In a small solar toy, this gear takes the drive from the motor, turns it through a right angle and passes it to the next wheel. Heights z run along the axle from the gear's back face.

- Spins freely on a steel axle whose six rounded edges lie on a 2.2 mm circle.
- Driver: 7 teeth, module 0.4, 20°, shift +0.4. Its axis crosses the axle squarely at z = 3.5, with teeth 6.0 to 9.1 mm from the axle.
- Driven wheel: 45 teeth, module 0.4, shift -0.4, 11.2 mm away, at z = 3.0 to 5.0.
- First reduction 5.5 to 6; second about 4.
- Neighbours on the axle: a 4.6 mm bush ending at z = -0.25, with a flange at -1.35, and a hub at z = 5.75.
- The gear must stay roughly centred on the bush before the axle is inserted.
- A fixed post limits the radius to 9.1 mm; a fixed rib at z = -0.1 backs the first mesh.
- Motor torque up to 0.077 mN m, 2,400 rpm here, little or no grease.
- 200,000 a year.

Both meshes go into one acetal moulding, which runs dry on steel and needs no joint between the two gears. The 41 face teeth give 41/7 = 5.9 to 1. They are 1 mm high and lie between radii 8 and 8.75, inside the motor pinion's reach. The disc behind them ends at 8.8, clear of the post.

An 11-tooth pinion gives 45/11 = 4.1 to 1. It runs to z = 5.5, past the driven wheel's edge and 0.25 short of the hub. Its root radius is 1.8 mm, so the 2.28 mm bore leaves about 0.66 mm of wall and 0.08 mm of play.

A 0.7 mm ring on the back, 5 mm inside, reaches 0.45 mm over the bush and holds the gear in place until the axle is through. All teeth point the same way, so one mould half forms them without slides.

The model, in CadQuery:

```python
"""Crown gear. Back on z = 0; face teeth and pinion above. The bore runs on the axle's six round corners."""

import math
import cadquery as cq

LEAD = 0.2  # chamfer at a hole's mouth
WALL = 1.3
DRAFT = 1
MODULE = 0.4
PRESSURE = 20
BACKLASH = 0.1
MOTOR_TEETH, CROWN_TEETH = 7, 41
PINION_TEETH = 11
SHIFT = 0.4
PINION_TOOTH = (0.95, 1.4)
CROWN_TOOTH = 1  # height
GEAR_PLAY = 0.08
GEAR_WIDTH = 2
GREEN_X = 6.2  # the driven wheel's flat face; this, CROWN_X and MOTOR_X are measured from the toy's middle, against z
CROWN_X = 9.2  # its back
CROWN_RIM = (8, 8.75)
CROWN_RING = (2.5, 4.2, 0.7)  # radii, height; centres the crown on the bush until the axle is in
MOTOR_X = 5.7
HEX_ROUND = 2.2  # over its round corners, which are the crown gear's journal


def polar(r, angle, centre=(0, 0)):
    return (centre[0] + r * math.cos(math.radians(angle)), centre[1] + r * math.sin(math.radians(angle)))


def slope(length, angle):
    return length * math.tan(math.radians(angle))


def turned(*profile):
    """A round body from a closed outline of (radius, z) corners."""
    return cq.Workplane("XZ").polyline(profile).close().revolve(360, (0, 0, 0), (0, 1, 0))


def pin_hole(z0, z1, d):
    """A hole from z0 up to z1, with a lead-in at each end."""
    r = d / 2
    return turned((0, z0), (r + LEAD, z0), (r, z0 + LEAD), (r, z1 - LEAD), (r + LEAD, z1), (0, z1))


def flank(teeth, shift, r):
    """Half the angle that an involute tooth takes at radius r, in degrees. The wheels' teeth give the backlash."""
    alpha, pitch = math.radians(PRESSURE), MODULE * teeth / 2
    there = math.acos(min(pitch * math.cos(alpha) / r, 1))
    thick = MODULE * (math.pi / 2 + 2 * shift * math.tan(alpha)) - (BACKLASH if shift < 0 else 0)
    return math.degrees(thick / 2 / pitch + math.tan(alpha) - alpha - math.tan(there) + there)


def gear(z, teeth, shift, addendum, dedendum):
    """Involute outline at height z with a tooth on +x."""
    pitch = MODULE * teeth / 2
    root, tip = pitch + MODULE * (shift - dedendum), pitch + MODULE * (shift + addendum)
    step = 360 / teeth
    outline = cq.Workplane("XY", origin=(0, 0, z)).moveTo(*polar(root, -flank(teeth, shift, root)))
    for k in range(teeth):
        rise, fall = ([polar(r, k * step + way * flank(teeth, shift, r)) for r in (root, (root + tip) / 2, tip)] for way in (-1, 1))
        onward = polar(root, (k + 1) * step - flank(teeth, shift, root))
        outline = outline.threePointArc(rise[1], rise[2]).lineTo(*fall[2]).threePointArc(fall[1], fall[0]).lineTo(*onward)
    return outline.close()


def crown_tooth(r, top, foot):
    """The crown's tooth at radius r: the rack that rolls there on the motor's pinion, whose axis lies at the height of the motor."""
    rolling, axis = r * MOTOR_TEETH / CROWN_TEETH, CROWN_X - MOTOR_X
    angle = math.degrees(math.acos(MODULE * MOTOR_TEETH / 2 * math.cos(math.radians(PRESSURE)) / rolling))
    half = math.pi * r / CROWN_TEETH - rolling * math.radians(flank(MOTOR_TEETH, SHIFT, rolling)) - BACKLASH / 2
    narrow, wide = (min(half + slope(axis - rolling - z, angle), 0.4 * 2 * math.pi * r / CROWN_TEETH) for z in (top, foot))
    corners = [(-wide, foot), (wide, foot), (narrow, top), (-narrow, top)]
    return cq.Wire.makePolygon([cq.Vector(r, y, z) for y, z in corners], close=True)


length, (inner, outer, high) = CROWN_X - GREEN_X + GEAR_WIDTH + 0.5, CROWN_RING
tooth = cq.Solid.makeLoft([crown_tooth(r, WALL + CROWN_TOOTH, WALL) for r in CROWN_RIM], True)
teeth = cq.Workplane("XY").polarArray(0, 0, 360, CROWN_TEETH).eachpoint(lambda loc: tooth.moved(loc))
pinion = gear(WALL, PINION_TEETH, SHIFT, *PINION_TOOTH).extrude(length - WALL)
ring = turned((inner, 0), (outer, 0), (outer - slope(high, DRAFT), -high), (inner + LEAD, -high), (inner, LEAD - high))

result = (
    cq.Workplane("XY")
    .circle(CROWN_RIM[1] + 0.05)
    .extrude(WALL)
    .union(teeth)
    .union(pinion)
    .union(ring)
    .cut(pin_hole(0, length, HEX_ROUND + GEAR_PLAY))
)
```
